An office chair caster runs on two of these wheels, one each side of a narrow frame, on carpet. Distances are measured outward from the frame's middle.

- The axle is fixed, 30 mm above the floor. It is steel, 7.75 mm across, and ends at 20.5 mm with a 1 mm taper to 6.8 mm. A groove 7.0 mm across runs from 10.7 to 13.5 mm.
- The frame's axle boss, about 13.7 mm across, ends at 7.3 mm and may serve as the inward stop. The frame's outer band, 60.5 mm across and present only above the axle's level, ends at 9.5 mm and must not be rubbed.
- Nothing may reach beyond 26 mm.
- The wheel turns freely on the greased axle, pushes on without tools and stays on.
- It carries 200 N, and briefly 400 N on uneven floor.
- The outer face is seen: black, closed, no fastener. Hair must stay out of the bearing.
- Weight matters; a solid disc is too heavy.
- 1,000,000 a year.

A hard tread suits carpet, so the wheel is a single PA6 moulding that also forms its own bearing. To save weight it is a cup, with rim and face 2.5 mm thick. Twelve short lugs and twelve spokes stiffen the rim. They are 1.5 mm thick, 0.6 of the face, to limit sink marks outside.

The tread is 11.5 mm wide. Its 0.6 degrees of draft takes only 0.11 mm off the radius.

The 12 mm hub stands 3 mm past the rim and meets the axle boss after 0.2 mm, while the rim is still clear of the band. Its blind 8 mm bore gives 0.25 mm of play on the axle's head and keeps hair out from the outer side. On the inner side the gap at the axle boss is 0.2 mm, and 0.5 mm when the wheel slides outward, while a hair is under 0.1 mm thick. So the hub's mouth has a counterbore 10 mm across and 1.5 mm deep, with a felt ring pressed in that wipes the axle. The ring's hole is 7 mm: the axle squeezes it by almost 0.4 mm all round and can shift by only about 0.2 mm there, so no gap opens. This costs one more piece, pressed in before the wheel goes on.

Two beads, 0.35 mm high and 60 degrees long, snap into the axle's groove and catch 0.22 mm each. Short beads let the hub go oval, both on the axle and when it is stripped from the mould's core. The gate sits in a notch in the hub's end, below the face that rubs. It is 5.5 mm from the axis, in the middle of the 1 mm wall round the felt ring.

CAD program (FreeCAD, mm):

```python
"""Wheel. The rim's inner face lies on z = 0, which is 10.5 mm out from the frame's middle, the domed face toward +z."""

from math import radians, sqrt, tan

import FreeCAD as App
import Part
from FreeCAD import Vector

DRAFT, RIB_DRAFT, BORE_DRAFT = 1, 0.5, 0.6
SLOPE, BORE_SLOPE = tan(radians(DRAFT)), tan(radians(BORE_DRAFT))
WHEEL_D, TREAD_W, DOME = 60, 11.5, 1.5
TREAD_DRAFT = 0.6  # under a sitter the wheel gives by more than this taper, and rolls on the breadth of its tread
OUTER_EDGE_R, INNER_EDGE_R, SEAM = 2, 0.8, 0.1  # the inner edge is set in from the tread at the mould's seam
RIM_T = 2.5
FACE_T = 2.5
LUG_L, LUG_T, LUG_SUNK = 2.6, 1.5, 1
SPOKES, SPOKE_SUNK, SPOKE_STEP_R = 12, 5.5, 2
RIB_LAP, RIB_ROOT_R = 1, 0.5  # how far a rib runs into the wall that it meets, and its root radius
HUB_D, HUB_PROUD, AXLE_BORE = 12, 3, 8
BEADS, BEAD_ARC = 2, 60  # short snap beads, clear of the spokes: the hub goes oval to let them pass
BEAD_H, BEAD_BACK, BEAD_LAND, BEAD_LEAD = 0.35, 0.35, 0.6, 1.5
FELT_D, FELT_L = 10, 1.5  # the counterbore for the felt ring that wipes the axle and keeps hair out
GATE_AT, GATE_NOTCH_W, GATE_SUNK = 5.5, 3, 0.6  # the gate's scar lies below the hub's thrust face
ROOT_R, BORE_END = 0.8, 0.5  # inside corners, and the chamfer at the bore's blind end
BAND_W = 19
WHEEL_GAP = 1
END_PLAY = 0.2
AXLE_L = 41
AXLE_HEAD = 7
RIM_AT = BAND_W / 2 + WHEEL_GAP
WHEEL_W = TREAD_W + DOME
HEAD_AT = AXLE_L / 2 - AXLE_HEAD
HUB_FLOOR = WHEEL_W - FACE_T
BEAD_AT = HEAD_AT - RIM_AT - END_PLAY

ORIGIN, X_AXIS, Z_AXIS = Vector(0, 0, 0), Vector(1, 0, 0), Vector(0, 0, 1)


def rib(length, height, step=0):
    """A drafted rib that stands on z = 0 and runs along -x from inside the rim; past the lug it is lower by the step."""
    inset = height * tan(radians(RIB_DRAFT))
    part = Part.makeWedge(
        -length, 0, -LUG_T / 2, inset - LUG_T / 2, inset - length,
        RIB_LAP, height, LUG_T / 2, LUG_T / 2 - inset, RIB_LAP - inset,
    ).rotated(ORIGIN, X_AXIS, 90)
    if step:
        section = [(-length, height - step), (-LUG_L, height - step), (step * SLOPE - LUG_L, height), (-length, height)]
        points = [Vector(x, -LUG_T, z) for x, z in section]
        gap = Part.Face(Part.makePolygon(points + points[:1])).extrude(Vector(0, 2 * LUG_T, 0))
        corner = Vector(-LUG_L, 0, height - step)
        edge = min(gap.Edges, key=lambda e: e.CenterOfMass.distanceToPoint(corner))
        part = part.cut(gap.makeFillet(SPOKE_STEP_R, [edge]))
    return part


def turned(section, angle=360):
    """A closed section of (x, z) points, revolved about the wheel's axis."""
    points = [Vector(x, 0, z) for x, z in section]
    return Part.Face(Part.makePolygon(points + points[:1])).revolve(ORIGIN, Z_AXIS, angle)


r, bore = WHEEL_D / 2, AXLE_BORE / 2
shoulder = Vector(r - (TREAD_W - INNER_EDGE_R) * tan(radians(TREAD_DRAFT)), 0, TREAD_W)
dome_r = (shoulder.x**2 + DOME**2) / (2 * DOME)
dome_centre = Vector(0, 0, WHEEL_W - dome_r)


def under_face(x, depth=FACE_T):
    return Vector(x, 0, WHEEL_W - dome_r + sqrt((dome_r - depth) ** 2 - x**2))


def rounding(foot, corner, depth, radius, side):
    """Start, middle and end of the arc that leads from a wall into the dome at a depth; side is the x side of its centre."""
    along = (corner - foot).normalize()
    across = Vector(side * along.z, 0, -side * along.x)
    arc_r = dome_r - depth
    start = corner + across * radius - dome_centre
    run = start.dot(along)
    rise = sqrt(run**2 - start.dot(start) + (arc_r - radius) ** 2) - run
    from_dome = start + along * rise
    centre = dome_centre + from_dome
    on_wall = centre - across * radius
    on_dome = dome_centre + from_dome * (arc_r / (arc_r - radius))
    middle = centre + ((on_wall + on_dome) * 0.5 - centre).normalize() * radius
    return on_wall, middle, on_dome


rim_root = under_face(r - RIM_T - HUB_FLOOR * SLOPE)
hub_root = under_face(HUB_D / 2 + (HUB_FLOOR + HUB_PROUD) * SLOPE)
rib_root = (HUB_FLOOR + TREAD_W) / 2
lug = rib(LUG_L, rib_root - LUG_SUNK)
spoke = rib(r - RIM_T - HUB_D / 2 + RIB_LAP, rib_root - LUG_SUNK, SPOKE_SUNK - LUG_SUNK)
bead_top = BEAD_AT - BEAD_BACK
bead_foot = bead_top - BEAD_LAND - BEAD_LEAD
wide = bore + (BEAD_AT + HUB_PROUD - FELT_L) * BORE_SLOPE

# Cup and hub
top = Vector(0, 0, WHEEL_W)
tread_foot = Vector(r, 0, INNER_EDGE_R)
rim_foot = Vector(r - RIM_T, 0, 0)
hub_foot = Vector(HUB_D / 2, 0, -HUB_PROUD)
outer_edge = rounding(tread_foot, shoulder, 0, OUTER_EDGE_R, -1)
rim_corner = rounding(rim_foot, rim_root, FACE_T, ROOT_R, -1)
hub_corner = rounding(hub_foot, hub_root, FACE_T, ROOT_R, 1)
seam_edge = Vector(r - SEAM, 0, INNER_EDGE_R)
inner_edge = Vector(r - SEAM - INNER_EDGE_R, 0, 0)
inner_middle = Vector(inner_edge.x + INNER_EDGE_R * sqrt(0.5), 0, INNER_EDGE_R * (1 - sqrt(0.5)))
outline = [
    Part.Arc(top, under_face(outer_edge[2].x / 2, 0), outer_edge[2]).toShape(),
    Part.Arc(outer_edge[2], outer_edge[1], outer_edge[0]).toShape(),
    Part.LineSegment(outer_edge[0], tread_foot).toShape(),
    Part.LineSegment(tread_foot, seam_edge).toShape(),
    Part.Arc(seam_edge, inner_middle, inner_edge).toShape(),
    Part.LineSegment(inner_edge, rim_foot).toShape(),
    Part.LineSegment(rim_foot, rim_corner[0]).toShape(),
    Part.Arc(*rim_corner).toShape(),
    Part.Arc(rim_corner[2], under_face((rim_corner[2].x + hub_corner[2].x) / 2), hub_corner[2]).toShape(),
    Part.Arc(hub_corner[2], hub_corner[1], hub_corner[0]).toShape(),
    Part.LineSegment(hub_corner[0], hub_foot).toShape(),
    Part.LineSegment(hub_foot, Vector(0, 0, -HUB_PROUD)).toShape(),
    Part.LineSegment(Vector(0, 0, -HUB_PROUD), top).toShape(),
]
wheel = Part.Face(Part.Wire(outline)).revolve(ORIGIN, Z_AXIS, 360)

# Lugs that stiffen the tread; every second one runs on to the hub as a spoke
ribs = []
for part, start in ((spoke, 0), (lug, 180 / SPOKES)):
    hung = part.rotated(ORIGIN, X_AXIS, 180).translated(Vector(r - RIM_T, 0, rib_root))
    ribs += [hung.rotated(ORIGIN, Z_AXIS, start + k * 360 / SPOKES) for k in range(SPOKES)]
wheel = wheel.multiFuse(ribs)
walls = [
    edge
    for face in wheel.Faces
    if not isinstance(face.Surface, (Part.Plane, Part.Cylinder))
    for edge in face.Edges
]
rib_sides = [
    face for face in wheel.Faces if isinstance(face.Surface, Part.Plane) and abs(face.Surface.Axis.z) < 0.99
]
roots = [edge for face in rib_sides for edge in face.Edges if any(edge.isSame(wall) for wall in walls)]
wheel = wheel.makeFillet(RIB_ROOT_R, roots)

# Blind bore, straight where it runs on the axle's head, with the felt ring's counterbore, and the gate's notch
wheel = wheel.cut(turned([
    (0, -HUB_PROUD), (FELT_D / 2, -HUB_PROUD), (FELT_D / 2, FELT_L - HUB_PROUD), (wide, FELT_L - HUB_PROUD),
    (bore, BEAD_AT), (bore, HUB_FLOOR - BORE_END), (bore - BORE_END, HUB_FLOOR), (0, HUB_FLOOR),
]))
wheel = wheel.cut(Part.makeBox(
    GATE_NOTCH_W, HUB_D / 2, 2 * GATE_SUNK,
    Vector(-GATE_NOTCH_W / 2, GATE_AT - HUB_D / 4, -HUB_PROUD - GATE_SUNK),
))

# Snap beads
bead = turned([
    (wide, bead_foot), (wide, BEAD_AT), (bore, BEAD_AT),
    (bore - BEAD_H, bead_top), (bore - BEAD_H, bead_top - BEAD_LAND),
], BEAD_ARC)
for k in range(BEADS):
    wheel = wheel.fuse(bead.rotated(ORIGIN, Z_AXIS, k * 360 / BEADS - BEAD_ARC / 2))

result = wheel
Part.show(result)
```
